Please design the middle section of a small servo's case, 100,000 a year. It carries motor, position sensor and gears. Datum: middle of the servo's base, z up, x toward the lead.
- Joints at z = 2 (40 x 20) and z = 23.7 (39.6 x 19.6). Four 2 mm screws pass through on 34.8 x 14.8.
- Motor, x = -10.6: can 15.4 across, face at z = 19.8, nose 4.2, M1.6 screws at y = ±5, pinion 3.8 across up to z = 22.5.
- First gear, x = -1.6: 15.4 across, z = 21.2 to 22.2, on a 1.5 pin starting at z = 19.
- Second gear, over the motor: 1.5 pin from z = 23.35; 15.1 across from z = 22.45, hollow 6.8 wide, resting at z = 26.5.
- Output, x = 9.6: bearing bore 6, underside z = 24.6, 132 N. Its 4.4 wide lug, radius 5.35 to 6.8, bottom z = 22.2, stops at ±95 degrees with 154 N.
- Sensor below: body 9 across, front at z = 19.7, pilot 4.4 x 1.2, shaft 3; ears with their upper face at z = 15.8, 1.7 mm screws at y = ±6.4.
- Board top z = 2.8; three 1.3 wires leave through a soft relief, 6.4 x 3.3.

Everything here hangs from one plane, so the part is a tube with a 1.2 mm deck across it at z = 21. It is moulded in PA6-GF30 and cored from both sides of the deck, with half a degree of draft outside.

One 4.25 mm bore centres the motor's nose and clears its pinion. A cowl 6.1 mm across closes over it and carries the second gear's pin. Its side is cut away so that the first gear can slide under. Both pin holes are 0.015 mm under size.

The output bearing stands on a 6 mm boss, bored 3.3 mm for the sensor's shaft. Two stop ribs 2.6 mm thick meet the lug. Thinner ties carry them on to the side walls, and 0.8 mm blends join them to a hub round the boss.

Below the deck, a partition and a bulkhead reach down to the board and clamp it. A window 1 mm high in the bulkhead pinches the 1.3 mm wires, so a pull stops there. The relief sits in a 6 x 2.9 mm notch, which squeezes it.

CAD program (CadQuery, mm):

```python
"""Middle case."""

import math
import cadquery as cq

LENGTH = 40
WIDTH = 20
CORNER_R = 1.4
DRAFT = 0.5
WALL = 1.2
LOWER_SEAM, UPPER_SEAM = 2, 23.7
SEAM_BREAK = 0.15
UPPER_LENGTH = 39.6
UPPER_WIDTH = 19.6
PLAY = 0.1
RUN_CLEAR = 0.3
LIP, LIP_HEIGHT, LIP_CHAMFER = 0.9, 0.6, 0.2  # locating lips at the upper seam
RIM = 0.8  # what the top case keeps outside the lips
LIP_LENGTH, END_LIP_LENGTH = 30.6, 10.6  # between the corner posts
LEAD_IN = 0.3
SCREW_PITCH_X, SCREW_PITCH_Y = 34.8, 14.8
SCREW_HOLE_D = 2.4
SCREW_WAIST_D = 2.2
POST_R = 2
ROOM_R = 0.5
ROOT_R = 0.3
STAGE_1 = dict(module=0.3, pinion=10, wheel=50, tip_d=(3.8, 15.36))
STAGE_2 = dict(module=0.4, pinion=8, wheel=37, tip_d=(4.38, 15.12))
STAGE_4 = dict(module=0.7, pinion=10, wheel=22, tip_d=(8.28, 16.6))


def centre_distance(stage):
    return stage["module"] * (stage["pinion"] + stage["wheel"]) / 2


def wheel_tip_r(stage):
    return stage["tip_d"][1] / 2


OUTPUT_X = 9.6
MIDDLE_X = OUTPUT_X - centre_distance(STAGE_4)
MOTOR_X = MIDDLE_X - centre_distance(STAGE_1)
DECK_Z = 21  # its upper face
DECK_UNDER = DECK_Z - WALL
THRUST_PAD_D, THRUST_PAD_H = 3.6, 0.2
JOURNAL_BORE = 3.3  # the boss of the lower bearing is hollow for the potentiometer's shaft
COWL_D, COWL_BORE, COWL_UNDER, COWL_TOP = 6.1, 4.25, 22.8, 24  # over the motor pinion
COWL_CLEAR, FIRST_SLIDE = 0.25, 0.3  # the first gear slides in under the cowl
SOCKET_D, SOCKET_TOP, DECK_SOCKET_D, SOCKET_DROP = 3.1, 26.5, 3.8, 1.8
STOP_T, STOP_TIE, STOP_HUB_D, STOP_BLEND = 2.6, 1.4, 8.2, 0.8  # each stop is tied to the side wall and blended into a hub round the boss
RIB_T, RIB_Y, RIB_REACH = 1.2, 7.8, 1.4  # the partition, and the ribs that guide the motor
BULKHEAD_X = 15.7  # it pinches the lead, and stands on the board as the partition does
PARTITION_X = MOTOR_X + RIB_Y + RIB_T / 2
PIN_D = 1.5
PIN_PRESS = 0.015
MIDDLE_PIN_TOP, MIDDLE_PIN_LENGTH, COWL_PIN_TOP, COWL_PIN_LENGTH = 35, 16, 35.35, 12
FIRST_FACE = 1
SECOND_FACE = 1.9
GEAR_GAP = 0.25
FIRST_Z = DECK_Z + THRUST_PAD_H
SECOND_Z = FIRST_Z + FIRST_FACE + GEAR_GAP
THIRD_Z = SECOND_Z + SECOND_FACE + GEAR_GAP
OUTPUT_Z = THIRD_Z
LUG_W = 4.4
LUG_R = 6.8
STOP_ANGLE = 95
BEARING_BORE = 6
BEARING_W = 2.5
SHOULDER_D = 7.2
JOURNAL_TOP = OUTPUT_Z + BEARING_W - PLAY
BOARD_T = 0.8
BOARD_TOP = LOWER_SEAM + BOARD_T
MOTOR_SCREW_PITCH = 10
MOTOR_SCREW_HOLE_D = 1.8
MOTOR_SCREW_HEAD_D = 3.2
MOTOR_SCREW_SEAT = 0.2
POT_H = 4.5
POT_PILOT_D = 4.4
POT_PILOT_H = 1.2
POT_PILOT_PLAY = 0.03
POT_Z = DECK_UNDER - PLAY  # its front face
POT_EAR_T = 0.6
POT_EAR_HOLE = 1.9
POT_SCREW_PITCH = 12.8
POT_BOSS_D, POT_BOSS_HOLE, POT_BOSS_TIE = 3.6, 1.45, 1
WIRE_D = 1.3
LEAD_Z = BOARD_TOP + WIRE_D / 2
PINCH_W, PINCH_H = 4.4, 1  # the bulkhead squeezes the lead on the board to this
NOTCH_W, NOTCH_H, NOTCH_LEAD_IN = 6, 2 * (LEAD_Z - LOWER_SEAM), 0.5


def tan(degrees):
    return math.tan(math.radians(degrees))


def level(z):
    return cq.Workplane("XY", origin=(0, 0, z))


def from_below(z):
    """A place that faces downward."""
    return cq.Workplane(cq.Plane((0, 0, z), (1, 0, 0), (0, 0, -1)))


SCREWS = [(i * SCREW_PITCH_X / 2, j * SCREW_PITCH_Y / 2) for i in (-1, 1) for j in (-1, 1)]
MOTOR_SCREWS = [(MOTOR_X, j * MOTOR_SCREW_PITCH / 2) for j in (-1, 1)]
POT_SCREWS = [(OUTPUT_X, j * POT_SCREW_PITCH / 2) for j in (-1, 1)]


def case_room(length, width, post_r, mouth, end):
    """The inside of a case between two heights, less its four corner posts; it narrows away from its mouth."""
    spread = abs(end - mouth) * tan(DRAFT)  # the posts are thicker by this at the end
    post_size = 4 * post_r + 2 * spread
    outline = (
        cq.Sketch()
        .rarray(SCREW_PITCH_X + 2 * post_r, SCREW_PITCH_Y + 2 * post_r, 2, 2)
        .rect(post_size, post_size)
        .reset()
        .vertices()
        .fillet(post_r + spread)
    )
    posts = level(end).placeSketch(outline).extrude(mouth - end, taper=DRAFT)
    room = level(mouth).rect(length, width).extrude(end - mouth, taper=DRAFT).cut(posts)
    return (
        room.edges()
        .filter(lambda e: abs(e.tangentAt(0).z) > 0.9)
        .filter(lambda e: abs(e.Center().x) > length / 2 - 0.2 or abs(e.Center().y) > width / 2 - 0.2)
        .fillet(ROOM_R)
        .faces(">Z" if end > mouth else "<Z")
        .edges()
        .fillet(ROOT_R)
    )


def lead_notch():
    """For the strain relief, with a lead-in at its mouth."""
    half, mouth = NOTCH_W / 2, NOTCH_W / 2 + NOTCH_H * tan(2 * DRAFT)
    side = [(mouth + NOTCH_LEAD_IN, LOWER_SEAM), (mouth, LOWER_SEAM + NOTCH_LEAD_IN), (half, LOWER_SEAM + NOTCH_H)]
    return (
        cq.Workplane("YZ", origin=(LENGTH / 2, 0, 0))
        .polyline(side + [(-y, z) for y, z in reversed(side)])
        .close()
        .extrude(2 * WALL, both=True)
    )


def cowl_room():
    """One bore that centres the motor's nose all round, and clears its pinion."""
    return level(DECK_UNDER).moveTo(MOTOR_X, 0).circle(COWL_BORE / 2).extrude(COWL_UNDER - DECK_UNDER)


tray_length, tray_width = (size - 2 * (RIM + PLAY + LIP) for size in (UPPER_LENGTH, UPPER_WIDTH))
pot_boss_z = POT_Z - POT_H + POT_EAR_T
case = (
    level(LOWER_SEAM)
    .placeSketch(cq.Sketch().rect(LENGTH, WIDTH).vertices().fillet(CORNER_R))
    .extrude(UPPER_SEAM - LOWER_SEAM, taper=DRAFT)
    .faces("<Z or >Z")
    .edges()
    .chamfer(SEAM_BREAK)
)

# Rooms under and over the deck, and the lips for the top case
case = case.cut(case_room(LENGTH - 2 * WALL, WIDTH - 2 * WALL, POST_R, LOWER_SEAM, DECK_UNDER))
lips = (
    level(UPPER_SEAM)
    .pushPoints([(0, j * (tray_width + LIP) / 2) for j in (-1, 1)])
    .rect(LIP_LENGTH, LIP)
    .pushPoints([((tray_length + LIP) / 2, 0)])
    .rect(LIP, END_LIP_LENGTH)
    .extrude(LIP_HEIGHT)
    .faces(">Z")
    .edges(">Y or <Y or >X")
    .chamfer(LIP_CHAMFER)
)
case = case.union(lips).cut(case_room(tray_length, tray_width, POST_R, UPPER_SEAM, DECK_Z))
case = case.cut(
    level(DECK_Z).moveTo(MOTOR_X, 0).circle(wheel_tip_r(STAGE_2) + COWL_CLEAR).extrude(UPPER_SEAM - DECK_Z)
)

# Partition, bulkhead and the motor's guide ribs; the bulkhead has a low window that pinches the lead
rib_ends = [j * (2 * RIB_Y + RIB_REACH) / 2 for j in (-1, 1)]
ribs = (
    level(DECK_UNDER)
    .pushPoints([(PARTITION_X, 0), (BULKHEAD_X, 0)])
    .rect(RIB_T, 2 * (RIB_Y + RIB_REACH))
    .pushPoints([(MOTOR_X, y) for y in rib_ends])
    .rect(RIB_T, RIB_REACH)
    .extrude(BOARD_TOP - DECK_UNDER, taper=DRAFT)
)
window = level(BOARD_TOP).moveTo(BULKHEAD_X, 0).rect(2 * RIB_T, PINCH_W).extrude(PINCH_H)
jaw = cq.selectors.BoxSelector(
    (BULKHEAD_X - RIB_T, -0.01, BOARD_TOP + PINCH_H - 0.01),
    (BULKHEAD_X + RIB_T, 0.01, BOARD_TOP + PINCH_H + 0.01),
)
case = case.union(ribs.cut(window).edges(jaw).chamfer(LIP_CHAMFER))

# Boss under the middle pin, and two for the potentiometer's screws, tied to the walls
pin_boss = (
    level(DECK_UNDER)
    .moveTo(MIDDLE_X, 0)
    .circle(DECK_SOCKET_D / 2)
    .extrude(-SOCKET_DROP)
    .cut(
        level(DECK_UNDER)
        .moveTo(PARTITION_X - DECK_SOCKET_D / 2, 0)
        .rect(DECK_SOCKET_D, 2 * DECK_SOCKET_D)
        .extrude(-SOCKET_DROP)
    )
)
pot_bosses = (
    cq.Sketch()
    .push(POT_SCREWS)
    .circle(POT_BOSS_D / 2)
    .reset()
    .push([(OUTPUT_X, y) for y in rib_ends])
    .rect(POT_BOSS_TIE, RIB_REACH)
    .reset()
    .clean()
)
case = case.union(pin_boss).union(
    level(DECK_UNDER).placeSketch(pot_bosses).extrude(pot_boss_z - DECK_UNDER, taper=DRAFT)
)
case = (
    case.copyWorkplane(from_below(pot_boss_z))
    .pushPoints(POT_SCREWS)
    .cskHole(POT_BOSS_HOLE, POT_EAR_HOLE, 90, DECK_UNDER - pot_boss_z)
)

# Boss of the lower bearing, braced by the two stops, which run on to the side walls
first_gear_r = wheel_tip_r(STAGE_1) + FIRST_SLIDE + PLAY
first_gear_room = level(DECK_Z).moveTo(MIDDLE_X, 0).circle(first_gear_r).extrude(OUTPUT_Z - DECK_Z)
stop_height = OUTPUT_Z - RUN_CLEAR - DECK_Z
stops = level(DECK_Z).moveTo(OUTPUT_X, 0).circle(STOP_HUB_D / 2).extrude(stop_height)
for thickness, span in (STOP_T, 2 * LUG_R), (STOP_TIE, tray_width + LIP):  # the stops, then their ties
    for side in 1, -1:
        bar = (
            level(DECK_Z)
            .moveTo(OUTPUT_X + WIDTH / 2, side * (LUG_W + thickness) / 2)
            .rect(WIDTH, thickness)
            .extrude(stop_height)
            .rotate((OUTPUT_X, 0, 0), (OUTPUT_X, 0, 1), side * STOP_ANGLE)
        )
        stops = stops.union(bar.intersect(level(DECK_Z).rect(LENGTH, span).extrude(stop_height)))
stops = (
    stops.cut(first_gear_room)
    .edges("|Z")
    .filter(lambda e: abs(e.Center().y) > 1)
    .edges(">X")
    .fillet(STOP_BLEND)
)
shoulder = (
    level(DECK_Z).moveTo(OUTPUT_X, 0).circle(SHOULDER_D / 2).extrude(OUTPUT_Z - DECK_Z).cut(first_gear_room)
)
journal = (
    level(OUTPUT_Z)
    .moveTo(OUTPUT_X, 0)
    .circle(BEARING_BORE / 2)
    .extrude(JOURNAL_TOP - OUTPUT_Z)
    .faces(">Z")
    .edges()
    .chamfer(LEAD_IN)
)
case = case.union(stops).union(shoulder).union(journal)
case = (
    case.copyWorkplane(from_below(DECK_UNDER))
    .pushPoints([(OUTPUT_X, 0)])
    .cskHole(POT_PILOT_D + POT_PILOT_PLAY, POT_PILOT_D + 2 * LEAD_IN, 90, POT_PILOT_H + PLAY)
)
bore_height = JOURNAL_TOP - DECK_UNDER
case = case.cut(
    cq.Workplane(
        obj=cq.Solid.makeCone(
            JOURNAL_BORE / 2 + bore_height * tan(DRAFT),
            JOURNAL_BORE / 2,
            bore_height,
            cq.Vector(OUTPUT_X, 0, DECK_UNDER),
        )
    )
)

# Cowl over the motor pinion, open toward the first gear
cowl = (
    level(DECK_Z)
    .moveTo(MOTOR_X, 0)
    .circle(COWL_D / 2)
    .extrude(COWL_TOP - DECK_Z)
    .cut(
        level(DECK_Z)
        .moveTo(MIDDLE_X - wheel_tip_r(STAGE_1) - COWL_CLEAR + COWL_D / 2, 0)
        .rect(COWL_D, COWL_D)
        .extrude(COWL_TOP - DECK_Z)
    )
)
case = case.union(cowl).cut(cowl_room())
case = case.cut(
    cq.Workplane(
        obj=cq.Solid.makeCone(COWL_BORE / 2 + LEAD_IN, COWL_BORE / 2, LEAD_IN, cq.Vector(MOTOR_X, 0, DECK_UNDER))
    )
)
case = case.union(level(COWL_UNDER).moveTo(MOTOR_X, 0).circle(SOCKET_D / 2).extrude(SOCKET_TOP - COWL_UNDER))

# Sockets for the gear pins
case = case.union(level(DECK_Z).moveTo(MIDDLE_X, 0).circle(THRUST_PAD_D / 2).extrude(THRUST_PAD_H))
for x, z, pin_end in (MIDDLE_X, FIRST_Z, MIDDLE_PIN_TOP - MIDDLE_PIN_LENGTH), (MOTOR_X, SOCKET_TOP, COWL_PIN_TOP - COWL_PIN_LENGTH):
    case = (
        case.copyWorkplane(level(z))
        .pushPoints([(x, 0)])
        .cskHole(PIN_D - PIN_PRESS, PIN_D + 2 * LIP_CHAMFER, 90, z - pin_end)
    )

# Screw holes and the notch for the strain relief
case = (
    case.copyWorkplane(level(DECK_Z))
    .pushPoints(MOTOR_SCREWS)
    .cboreHole(MOTOR_SCREW_HOLE_D, MOTOR_SCREW_HEAD_D + 4 * PLAY, MOTOR_SCREW_SEAT, WALL)
)
half = (UPPER_SEAM - LOWER_SEAM) / 2
for x, y in SCREWS:
    for way in 1, -1:
        case = case.cut(
            cq.Workplane(
                obj=cq.Solid.makeCone(
                    SCREW_WAIST_D / 2,
                    SCREW_HOLE_D / 2,
                    half,
                    cq.Vector(x, y, LOWER_SEAM + half),
                    cq.Vector(0, 0, way),
                )
            )
        )
case = case.cut(lead_notch())

result = case
```
